On the left of a robot's torso the thin chest and back covers need firm points to be screwed to, as their own walls can't bear a screw's force. From hip level and the waist axis (x forward, z up), the cover screws are at x/z 33/284 and 18/390 for the chest and −30/255 and −45/390 for the back, where the covers' outsides lie about 91, 115, 86 and 111 mm from the mid-plane; each M3 screw stands square to the surface in a 7.6 mm metal cup, whose foot needs a seat 3.5 mm below the outside of a 2.5 mm wall. The bracket mounts on a side plate at y 70 with M3 threads at 27/262, −33/280, −43/368 and −38/412, must miss a hot resistor (its body at x 21 to 41, z 336.5 to 378.5, its feet at x 26 to 36, z 329 to 386) and a 72 mm drive at 0/457, sees only cover loads and knocks, and is needed 100 times a year.

Four seats at different heights, each square to a doubly curved surface, would need many set-ups on a mill. Sintered nylon makes them in one piece without a tool, and the loads are small.

A strip 14 mm wide and 4 thick lies on the side plate and runs from screw to screw. It stays open at the front, where a straight link between the two chest seats would cross the resistor. With the plate's four threads alone, this would leave the upper chest seat on a free end, 60 mm from the nearest screw: with nylon's 1700 MPa and the strip's 75 mm⁴, a pull of only 10 N would bend it by 10 × 60³ / (3 × 1700 × 75), or some 6 mm. So the strip runs on from there to a fifth M3 screw at 22/410, only 20 mm from the seat. Held by this screw alone, the seat gives 10 × 20³ / (3 × 1700 × 75), or some 0.2 mm, under the same pull. The side plate's designer is asked for one more M3 thread at 22/410, where the plate is solid.

From the strip rise four posts, square to the plate but with tops tilted to the covers' surface, 18 mm across at the foot and 10.5 at the top. The longest reaches over 40 mm, and the taper puts material where a knock bends it most. Each post ends 0.2 mm under the cover's wall, so the wall isn't squeezed. The cup stands in a shallow 8 mm recess on its seat.

Below the seat a 4 mm hole takes a knurled M3 insert, since a thread in nylon would wear as covers come off for service.

The model, in CadQuery:

```python
"""Left flank bracket. It reaches from a side plate to the chest and back covers, which so need no ears.."""

import math
import cadquery as cq

CLEAR = {2: 2.4, 2.5: 2.9, 3: 3.4, 4: 4.5, 5: 5.5, 6: 6.6}  # clearance holes
X = cq.Vector(1, 0, 0)
Y = cq.Vector(0, 1, 0)

WALL = 2.5
SEAM_DRAFT = math.tan(math.radians(1.5))  # moulded covers: flanks at the parting
CUP = 7.6
CUP_GRIP = 3.5
CUP_HOLE = CUP + 0.4


def even(rows, count):
    """Rows at even steps, on curves that pass through the given ones and never overshoot them."""
    steps = [math.hypot(b[0] - a[0], max(abs(v - u) for u, v in zip(a[1:5], b[1:5]))) for a, b in zip(rows, rows[1:])]
    rates = [[(v - u) / h for u, v in zip(a, b)] for a, b, h in zip(rows, rows[1:], steps)]
    slopes = [rates[0], *([2 * p * q / (p + q) if p * q > 0 else 0 for p, q in zip(a, b)] for a, b in zip(rates, rates[1:])), rates[-1]]
    run, out = [0], []
    for h in steps:
        run.append(run[-1] + h)
    for i in range(count):
        s = run[-1] * i / (count - 1)
        k = min(sum(r <= s for r in run) - 1, len(steps) - 1)
        t, h = (s - run[k]) / steps[k], steps[k]
        out.append([(1 + 2 * t) * (1 - t) ** 2 * a + t * (1 - t) ** 2 * h * p + t * t * (3 - 2 * t) * b + t * t * (t - 1) * h * q for a, b, p, q in zip(rows[k], rows[k + 1], slopes[k], slopes[k + 1])])
    return out


PLATE = 8
TORSO_ROWS = ((176, 84, 80, 53, 82, -60, 58, -69, 6), (260, 99, 94, 70, 91, -73, 70, -83, 6), (340, 112, 106, 88, 102, -90, 85, -101, 6), (385, 118, 110, 99, 114, -95, 95, -108, 6),
              (425, 117, 107, 107, 127, -95, 103, -108, 6), (465, 104, 95, 111, 132, -89, 110, -101, 6), (492, 89, 78, 107, 132, -80, 112, -91, 7), (510, 75, 63, 96, 124, -69, 104, -80, 9),
              (525, 62, 50, 70, 95, -53, 78, -64, 10), (540, 49, 36, 43, 59, -36, 44, -48, 9), (551, 41, 29, 29, 41, -29, 29, -41, 8), (558, 38, 26.9, 26.9, 38, -26.9, 26.9, -38, 8))
FRAME_Y = 62
FLANK_SCREWS = {1: [(33, 284), (18, 390)], -1: [(-30, 255), (-45, 390)]}
BRACKET_SCREWS, BRACKET, POST = [(27, 262), (-33, 280), (-43, 368), (-38, 412), (22, 410)], (14, 4), (18, 10.5)  # the covers' bracket: its strip's width and thickness; a post's foot and top


def flank_seats(end):
    """Where the screw cups of the chest (1) or back (-1) stand: square to the flank, a cup's grip under its outside."""
    rows, seats = even(TORSO_ROWS, 2000), []

    def flank(x, z):
        k = sum(row[0] <= z for row in rows)
        t = (z - rows[k - 1][0]) / (rows[k][0] - rows[k - 1][0])
        _, _, front_x, front_y, half, back_x, back_y, *_ = (a + t * (b - a) for a, b in zip(rows[k - 1], rows[k]))
        # the flank is an arc that leaves (0, half) at the seam's draft and ends at the corner
        corner_x, corner_y = (front_x, front_y) if end > 0 else (back_x, back_y)
        dx, dy = corner_x, corner_y - half
        length = math.hypot(1, SEAM_DRAFT)
        nx, ny = -end * SEAM_DRAFT / length, -1 / length
        radius = (dx ** 2 + dy ** 2) / (2 * (dx * nx + dy * ny))
        return cq.Vector(x, half + radius * ny + math.sqrt(radius ** 2 - (x - radius * nx) ** 2), z)

    for x, z in FLANK_SCREWS[end]:
        out = (flank(x, z + 3) - flank(x, z - 3)).cross(flank(x + 3, z) - flank(x - 3, z)).normalized()
        foot = flank(x, z) - out * CUP_GRIP
        seats.append(cq.Plane(foot, X - out * out.x, out))
    return seats


DOME_INSERT = (4, 6)

(wide, thick), y0 = BRACKET, FRAME_Y + PLATE
(front_low, front_high), (rear_low, rear_high) = FLANK_SCREWS.values()
route = [front_low, BRACKET_SCREWS[0], rear_low, *BRACKET_SCREWS[1:3], rear_high, BRACKET_SCREWS[3], front_high, BRACKET_SCREWS[4]]  # the last screw keeps the upper chest seat off a free end

bracket = cq.Workplane()
for a, b in zip(route, route[1:]):
    bracket = bracket.union(
        cq.Workplane("XZ", origin=(0, y0, 0))
        .center((a[0] + b[0]) / 2, (a[1] + b[1]) / 2)
        .slot2D(math.dist(a, b) + wide, wide, math.degrees(math.atan2(b[1] - a[1], b[0] - a[0])))
        .extrude(-thick)
    )

for plane in flank_seats(1) + flank_seats(-1):
    foot = cq.Workplane(cq.Plane((plane.origin.x, y0, plane.origin.z), X, Y)).circle(POST[0] / 2)
    top = cq.Workplane(plane).workplane(offset=CUP_GRIP - WALL - 0.2).circle(POST[1] / 2)  # the post ends under the wall, and the cup stands in it
    post = cq.Solid.makeLoft([foot.val(), top.val()])
    bracket = (
        bracket.union(cq.Workplane(obj=post))
        .cut(cq.Workplane(plane).circle(CUP_HOLE / 2).extrude(CUP_GRIP))
        .cut(cq.Workplane(plane).circle(DOME_INSERT[0] / 2).extrude(-DOME_INSERT[1] - 2))
    )

bracket = bracket.cut(
    cq.Workplane("XZ", origin=(0, y0, 0)).pushPoints(BRACKET_SCREWS).circle(CLEAR[3] / 2).extrude(-thick)
)

result = bracket
```
